One cap on the left of a toy astronaut's head must hold a domed window and a cheek plate to the gearbox and carry a light, posed arm. In mm rearward, up and outward from the head's centre, the window is a sphere of 60 mm radius crowned at 21.6, with 3 mm holes over gearbox sockets of 2.5 mm at (−4.9, −8.2) and (−8.5, 4.3), whose mouths lie at 17 and which open into the gearbox at 13.6; the cheek plate between, at 17 to 18.1, has 2.5 mm holes. Window and cheek plate also have a 14 mm hole at the head's centre, which the cap must cover. The arm's hexagon peg, 4 across flats and 4.6 long, enters from 22.8 at (−13, −3.8), where the window has a slot 7 wide, and its link points to (−23, −2.3); a child presses it all together, 60,000 times a year.

Two long pegs do the holding. They are about 7 mm long, pass freely through the window and end at 14.3, so 2.7 mm enters the gearbox; less the lead-ins of socket and peg, about 2 mm of it grips. Their knurls are 0.2 mm tight, and one push fixes cap, window and cheek plate.

The cap is a 1.1 mm skin whose hollow side is the window's own sphere, so it lies flat on the dome. ABS, injection moulded, gives both the skin and the push fits.

The arm needs more depth than the skin has. A 10.4 mm boss rises to 22.8, and a 6.6 mm sleeve goes down through the window's slot to 18.1, which gives the 4.6 mm peg its full length. The hexagon socket is turned to the arm's line and has three crush ribs. Raised rings, 0.25 mm high, decorate the outside.

The part in build123d (millimetres):

```python
"""Left shoulder. The cap on the side window, whose two pegs pin window and head side to the gearbox."""

import math
from build123d import *

DRAFT = 1
WALL = 1.1
PEG = 2.5
PEG_L = 3.2
CRUSH = 0.2  # a push fit is so tight over its knurl or ribs, whose crests yield and leave about 15 MPa in the boss
FLUTE, RIB, SLIP = 0.25, 0.4, 0.04  # depth of a knurl's flutes; half a rib's root, and the play between ribs
SIDE_PEG = (7, 6.5)  # toward the shoulder, and each side of that line
HEAD_SIDE_X = (18.1, 16.1)
WINDOW_R, WINDOW_BALL = 17, (60, (0, 0), 21.6)
DISC = ((-2.8, 0), 12, (-11, -8), 6.5)
SHOULDER_AT, SHOULDER_R = (-13, -3.8), 5.2
SHOULDER_SLEEVE = 6.6  # carries the link's socket through the window
MOTIF, MOTIF_LINE = [((0, 2), 5.2), ((3.2, -3.5), 4), ((5, 4.5), 1.9)], (0.6, 0.25)
HAND_AT = (-23, -2.3)
LINK_X = (22.8, 26)
LINK_AF = 4


def polar(r, angle, about=(0, 0)):
    return (about[0] + r * math.cos(math.radians(angle)), about[1] + r * math.sin(math.radians(angle)))


def bearing(a, b):
    return math.degrees(math.atan2(b[1] - a[1], b[0] - a[0]))


def height(form, at):
    """How high a ball stands over a place."""
    radius, centre, crown = form
    return crown - radius + math.sqrt(radius**2 - math.dist(centre, at) ** 2)


LINK_TURN = bearing(SHOULDER_AT, HAND_AT)
SHOULDER_TURN = bearing((0, 0), SHOULDER_AT)
WINDOW_PEGS = [(SIDE_PEG[0], way * SIDE_PEG[1]) for way in (1, -1)]  # the window is drawn with the shoulder on its +x
SIDE_PEGS = [polar(math.hypot(*at), SHOULDER_TURN + bearing((0, 0), at)) for at in WINDOW_PEGS]
CAP_BALL = (*WINDOW_BALL[:2], WINDOW_BALL[2] + WALL)


def outline(corners, inset=0.0):
    """A polygon with rounded corners, moved inward by inset."""
    area = sum(a[0] * b[1] - b[0] * a[1] for a, b in zip(corners, corners[1:] + corners[:1]))
    corners = corners if area > 0 else corners[::-1]
    points, radii = [], []
    for before, here, after in zip(corners[-1:] + corners, corners, corners[1:] + corners[:1]):
        turn = (bearing(here, after) - bearing(before, here) + 180) % 360 - 180
        points.append(polar(inset / math.cos(math.radians(turn / 2)), bearing(before, here) + turn / 2 + 90, here))
        radii.append(max(here[2] - math.copysign(1, turn) * inset, 0) if here[2] else 0)
    with BuildSketch() as sketch:
        Polygon(*points, align=None)
        for point, radius in zip(points, radii):
            if radius > 0.15:
                fillet(sketch.vertices().sort_by_distance(point)[0], radius)
    return sketch.sketch


def belt(a, ra, b, rb):
    """Two circles and their common tangents."""
    along, spread = bearing(a, b), math.degrees(math.acos((ra - rb) / math.dist(a, b)))
    with BuildSketch() as sketch:
        with BuildLine():
            ThreePointArc(polar(ra, along + spread, a), polar(ra, along + 180, a), polar(ra, along - spread, a))
            Line(polar(ra, along - spread, a), polar(rb, along - spread, b))
            ThreePointArc(polar(rb, along - spread, b), polar(rb, along, b), polar(rb, along + spread, b))
            Line(polar(rb, along + spread, b), polar(ra, along + spread, a))
        make_face()
    return sketch.sketch


def disc(diameter, at=(0, 0)):
    with BuildSketch() as sketch:
        with Locations(at):
            Circle(diameter / 2)
    return sketch.sketch


def drawn(sketch, start, end, taper=DRAFT, edge=0.0):
    """The sketch extruded from one height to another, narrowing by the draft, its far edge rounded."""
    with BuildPart() as body:
        extrude(sketch, abs(end - start), dir=(0, 0, 1))
        if taper:
            draft([face for face in body.faces() if abs(face.normal_at().Z) < 0.5], Plane.XY, taper)
        if edge:
            fillet(body.faces().sort_by(Axis.Z)[-1].edges(), edge)
        if end < start:
            mirror(about=Plane.XY, mode=Mode.REPLACE)
    return body.part.moved(Pos(0, 0, start))


def turned(profile):
    """A body of revolution about z through points (radius, z), which may have a corner radius."""
    with BuildPart() as body:
        with BuildSketch(Plane.XZ):
            add(outline([(*point, 0)[:3] for point in profile]))
        revolve()
    return body.part


def ball(form, sink=0.0):
    """The sphere of that form, lowered by sink."""
    radius, centre, crown = form
    with BuildPart() as body:
        with Locations((*centre, crown - sink - radius)):
            Sphere(radius, rotation=(0, 90, 0))
    return body.part


def crush_ribs(across, count, length, crush=CRUSH, turn=0):
    """Sharp ribs from z = 0 down that yield as a fit goes home: over that size on a peg, under it (crush < 0) in a hole."""
    with BuildPart() as ribs:
        with BuildSketch():
            with PolarLocations((across + crush) / 2 - math.copysign(RIB, crush), count, turn):
                RegularPolygon(RIB, 4)
        extrude(amount=-length)
    return ribs.part


def peg(diameter=PEG, length=PEG_L, post=0.0, crests=6, crush=CRUSH):
    """A straight-knurled peg with a lead-in that points down from z = 0, under a post of that length."""
    radii = ((diameter + crush) / 2, diameter / 2 - FLUTE)
    with BuildPart() as body:
        with BuildSketch():
            Polygon(*[polar(radii[k % 2], k * 180 / crests) for k in range(2 * crests)], align=None)
        extrude(amount=-length)
        add(turned([(0, -length), (radii[1] - 0.05, -length), (radii[1] + 0.95, 1 - length), (radii[1] + 0.95, 0), (0, 0)]), mode=Mode.INTERSECT)
        if post:
            add(drawn(disc(diameter + 1.2), 0, post, -DRAFT))
    return body.part


def hex_socket(flats, depth):
    """A hexagon hole with a lead-in and three crush ribs, from z = 0 down."""
    with BuildPart() as body:
        with BuildSketch():
            RegularPolygon((flats + SLIP) / 2, 6, major_radius=False)
        extrude(amount=-depth)
        add(crush_ribs(flats, 3, depth, -CRUSH, 30), mode=Mode.SUBTRACT)
        add(turned([(0, -0.7), (flats / 2 - 0.2, -0.7), (flats / 2 + 0.5, 0), (0, 0)]))
    return body.part


base, tip = HEAD_SIDE_X[0], HEAD_SIDE_X[0] - WALL - PEG_L + 0.5
with BuildPart() as motif:
    with BuildSketch(Plane.XY.offset(base)):
        for centre, radius in reversed(MOTIF):
            with Locations(centre):
                Circle(radius)
                Circle(radius - MOTIF_LINE[0], mode=Mode.SUBTRACT)
    extrude(amount=2 * PEG_L)
    add(ball(CAP_BALL, -MOTIF_LINE[1]), mode=Mode.INTERSECT)
with BuildPart() as shoulder:
    with BuildSketch(Plane.XY.offset(base)):
        add(belt(*DISC))
        Circle(WINDOW_R + 0.3, mode=Mode.INTERSECT)
    extrude(amount=2 * PEG_L)
    add(ball(CAP_BALL), mode=Mode.INTERSECT)
    add(motif.part)
    add(drawn(disc(2 * SHOULDER_R, SHOULDER_AT), base, LINK_X[0], 5, edge=0.8))
    add(ball(WINDOW_BALL), mode=Mode.SUBTRACT)
    add(drawn(disc(SHOULDER_SLEEVE, SHOULDER_AT), base, LINK_X[0] - WALL, -DRAFT))
    with Locations(Location((*SHOULDER_AT, LINK_X[0]), LINK_TURN)):
        add(hex_socket(LINK_AF, 2 * PEG_L), mode=Mode.SUBTRACT)
    for at in SIDE_PEGS:
        top = height(CAP_BALL, at) - WALL / 2
        with Locations((*at, top)):
            add(peg(length=top - tip))

result = shoulder.part
```
